Two rear legs on the left of a wall-climbing toy spider, as one piece that waves while hidden wheels drive. Datum: the pivot axis; heights are from the wall, in mm.

- Pivot: an upright post, 4.17 across at the top and 4.28 at the hub's foot, between a shoulder at 7.6 and a bridge at 12.8.
- Drive: a 3 mm upright pin, 12.5 inboard of the pivot, reaching from 8.9 to 11.9. It moves 2 fore and aft, 2.3 at its stops, with up to 3 N.
- Between pivot and body side (9 outboard) the piece passes over a plate at 7.5, with a lug up to 8.6 at 4 to 6 outboard, and under the shell's edge at 11.8, which is that high only from 8.5 behind to 6.5 ahead.
- Room in any position: 78 outboard, 102 behind, and 16 inboard, where the right-hand piece's side begins. At 13 outboard the front legs come to 9.1 ahead at full stroke, and to 8.5 at the stops. The abdomen swells to 17.5 outboard at 37.5 behind.
- Look: jointed, knees arched high, both legs trailing back.
- Toes never touch the wall, even with the pivot's play.
- Must survive 2 m falls and being grabbed.
- 100,000 a year.

Grabbing and falling decide the material: polypropylene bends a long way without cracking, and it is light. Moulding gives the jointed shape in one shot.

A 2.4 mm lever fits between plate and shell. It widens from 6 to 8.4 mm toward the legs, and a tail runs inboard to the pin. The pin's slot is 3.2 mm wide and 3.8 long, because the pin's distance from the pivot changes as it moves. Moving the pin 2 mm either way at 12.5 mm swings the legs 9° each way.

At the stops the legs swing 10.4°, and the collar at the root of the forward leg reaches 9.0 mm ahead of the pivot. That is 0.5 mm into the front legs, so the piece as drawn misses its room there. This collar must shrink from 8.4 to 7 mm across, which leaves a gap of 0.2 mm.

The hub is 4.9 mm high with 0.19 mm of play on the post. That lets toes 90 mm away sag about 3.5 mm, so the underside of the lower toe sits nearly 6 mm off the wall.

Each leg is a chain of bulges and necks, cored from below to walls of 0.75 to 1.4 mm at the crown of the bulges, up to 2 at their sides and 0.7 to 1 at their lower edges. The two inner necks, which bend most, stay all but solid.

CAD program (build123d, mm):

```python
"""Rear legs left.

The origin is on the spider's middle line, at the wall: x to its right, y forward, z off the wall.
The pivot stands at (-16, 9.5). The right-hand piece is drawn first, then mirrored.
"""

import functools
import math
from build123d import *

LEAST_DRAFT, PIN_DRAFT = 0.7, 0.6  # degrees, on the hub; in its bore
LEAD_IN = 0.3
LEVER_Z, LEVER_THICK, LEVER_ROOT, LEVER_HALF = 10.3, 2.4, 3, 4.2
REAR_PIVOT = (16, 9.5)
REAR_LEGS = [[(28, 12, LEVER_Z), (34.5, 11.3, 11), (53.5, 4, 30.5), (60.5, -3.5, 30), (63, -28, 16.5), (65.5, -50, 7.5), (69, -66.5, 7.5)],
             [(27.4, 5, LEVER_Z), (33, 2, 11), (48.5, -11, 30), (51.5, -20.5, 30), (44, -42.5, 20), (37, -64, 13.5), (33.5, -81, 15)]]
NECKS, BULGES = (3.1, 3.3, 3.0, 2.3, 2.5), (4.7, 3.8, 4.0, 3.6)  # radii, from the root outward
TOE = [(0, NECKS[4]), (0.2, 3.1), (0.4, 3.3), (0.6, 3.15), (0.8, 2.6)]  # along the last bulge, radius
TOE_TIP = [TOE[-1], (0.87, 2.27), (0.93, 1.82), (0.975, 1.2), (1, 0.5)]
COLLAR_R, COLLAR_HALF, RING_R = 4.2, 1.9, 3.6
LEG_LAND, LEG_UNDER = 0.7, 30  # cored from below, where the round ends so many degrees under its widest line
NECK_WALLS, BULGE_WALLS = (3.2, 3.0, 1.2, 1.2, 0.8), (1.4, 0.95, 0.75, 0.75, 0.75)  # the inner necks, which bend most, are all but solid
POST_D = 4.2
HUB_D = 6.6
JOURNAL_PLAY = 0.2
HUB_FOOT = 7.7
HUB_TOP = 12.6
SLIDE_PLAY = 0.2
CRANK = 2
REAR_PIN = (3.5, 9.5)
PIN_D = 3
LINK_STOP = CRANK + 0.3


def polar(r, degrees):
    return r * math.cos(math.radians(degrees)), r * math.sin(math.radians(degrees))


def peg(x, y, d, z0, z1, draft=0):
    """A round boss, pin or hole from z0 to z1, d across at z1 and wider by its draft at z0."""
    plane, high = Plane((x, y, z0), x_dir=(1, 0, 0), z_dir=(0, 0, z1 - z0)), abs(z1 - z0)
    return Solid.make_cone(d / 2 + high * math.tan(math.radians(draft)), d / 2, high, plane) if draft else Solid.make_cylinder(d / 2, high, plane)


def bore(x, y, d, mouth, floor, draft=0):
    """A hole from mouth to floor with a lead-in at its mouth; with draft it narrows from there."""
    hole = peg(x, y, d - 2 * abs(floor - mouth) * math.tan(math.radians(draft)), mouth, floor, draft)
    return hole.fuse(peg(x, y, d - 0.1 * bool(draft), mouth, mouth + math.copysign(LEAD_IN, floor - mouth), 40))


def leg_stations(nodes):
    """For the ring and each bulge of a leg, its stations: centre, heading in plan, radius, wall, and the stretch that keeps a sloping leg round."""
    root, *necks = [Vector(p) for p in nodes]
    runs = [(b - a).normalized() for a, b in zip(necks, necks[1:])]
    out = (necks[0] - root).normalized()
    ways = [(out + runs[0]).normalized(), runs[0], runs[2], (runs[2] + runs[3]).normalized(), (runs[3] + runs[4]).normalized(), runs[4]]
    station = lambda at, way, r, wall: (at, Vector(way.X, way.Y).normalized(), r, wall, 1 / math.hypot(way.X, way.Y))
    ring = [(0.4, NECKS[0]), (0.6, NECKS[0] + 0.1), (0.8, RING_R)]
    bulges = [[station(root + (necks[0] - root) * t, out, r, NECK_WALLS[0]) for t, r in ring] + [station(necks[0], ways[0], NECKS[0], NECK_WALLS[0])]]
    for k, (a, b) in enumerate(zip(necks, necks[1:])):
        path = Edge.make_spline([a, b], tangents=ways[1:3]) if k == 1 else Edge.make_line(a, b)  # the knee is bent, the others are straight
        swollen = lambda t: NECKS[k] + (NECKS[k + 1] - NECKS[k]) * t + (4 * BULGES[k] - 2 * NECKS[k] - 2 * NECKS[k + 1]) * t * (1 - t)
        wall = lambda t: BULGE_WALLS[k] + (NECK_WALLS[min(k + round(t), 4)] - BULGE_WALLS[k]) * (2 * t - 1) ** 4
        for rows in (TOE, TOE_TIP) if k == 4 else ([(j / 6, swollen(j / 6)) for j in range(7)],):
            bulges.append([station(path.position_at(t), (ways[k] * (1 - t) + ways[k + 1] * t).normalized(), r, wall(t)) for t, r in rows])
    return bulges


def leg_section(centre, heading, r, wall, stretch):
    """An upright section of a leg: round, and cored from below."""
    side = Vector(heading.Y, -heading.X)
    place = lambda u, v: centre + side * u + Vector(0, 0, v * stretch)
    edge, low = polar(r, -LEG_UNDER)
    half, top = max(edge - max(0.7 * wall, LEG_LAND), 0.3 * r), max(r - wall, -0.3 * r)
    back = [place(*polar(r, -LEG_UNDER + (180 + 2 * LEG_UNDER) * k / 8)) for k in range(9)]
    hollow = [place(half * c, low + (top - low) * s) for c, s in (polar(1, a) for a in (180, 145, 117, 90, 63, 35, 0))]
    return Wire([Edge.make_spline(back, parameters=list(range(9))), Edge.make_line(back[-1], hollow[0]),
                 Edge.make_spline(hollow, parameters=list(range(7))), Edge.make_line(hollow[-1], back[0])])


def leg(nodes):
    """One leg: a loft for each bulge, joined at the necks."""
    bulges = [[leg_section(*s) for s in stations] for stations in leg_stations(nodes)]
    skin = [f for wires in bulges for f in Solid.make_loft(wires).faces() if f.geom_type != GeomType.PLANE]
    return Solid(Shell([*skin, Face(bulges[0][0]), Face(bulges[-1][-1])])).fix()


def leg_pair(legs, pivot, pin):
    """Two legs of the right side on one lever, with a hub on the pivot and a slot for the drive's pin."""
    low = LEVER_Z - LEVER_THICK / 2
    roots = [Vector(nodes[0]) for nodes in legs]
    outs = [Vector(nodes[1][0] - nodes[0][0], nodes[1][1] - nodes[0][1]).normalized() for nodes in legs]
    hub, to_pin = Vector(pivot), Vector(pin) - Vector(pivot)
    end = (roots[0] + roots[1]) / 2 - Vector(0, 0, LEVER_Z)
    way = (end - hub).normalized()
    side, end = Vector(-way.Y, way.X), end + way * 1.5
    slot = Location(pin, math.degrees(math.atan2(to_pin.Y, to_pin.X)))
    slot_run = round(2 * ((to_pin + Vector(0, LINK_STOP)).length - to_pin.length) + SLIDE_PLAY, 1)
    with BuildPart() as pair:
        with BuildSketch(Plane.XY.offset(low)):
            Polygon(*[tuple(p)[:2] for p in (hub - side * LEVER_ROOT, end - side * LEVER_HALF, end + side * LEVER_HALF, hub + side * LEVER_ROOT)], align=None)
            if to_pin.dot(way) < 0:  # the rear pair is worked by a tail inside its pivot
                SlotCenterPoint(hub + to_pin / 2, Vector(pin) + to_pin.normalized() * 0.2, 2 * LEVER_ROOT)
            with Locations(slot):
                SlotCenterToCenter(slot_run, PIN_D + SLIDE_PLAY, mode=Mode.SUBTRACT)
        extrude(amount=LEVER_THICK)
        add(peg(*pivot, HUB_D, HUB_TOP, HUB_FOOT, LEAST_DRAFT))
        add(bore(*pivot, POST_D + JOURNAL_PLAY + 0.07, HUB_FOOT, HUB_TOP, PIN_DRAFT), mode=Mode.SUBTRACT)
        for root, out in zip(roots, outs):
            with BuildSketch(Plane(root + out * 1.7, x_dir=out, z_dir=out.cross(Vector(0, 0, 1)))):  # collar
                SlotOverall(2 * COLLAR_R, 2 * COLLAR_HALF, rotation=90)
                split(bisect_by=Plane.XZ)
            revolve(axis=Axis(root, out))
        for nodes in legs:
            add(leg(nodes))
    return pair.part


@functools.cache
def make_rear_legs_right():
    return leg_pair(REAR_LEGS, REAR_PIVOT, REAR_PIN)


part = make_rear_legs_right()

with BuildPart() as other_hand:
    add(part)
    mirror(about=Plane.YZ, mode=Mode.REPLACE)

result = other_hand.part
```
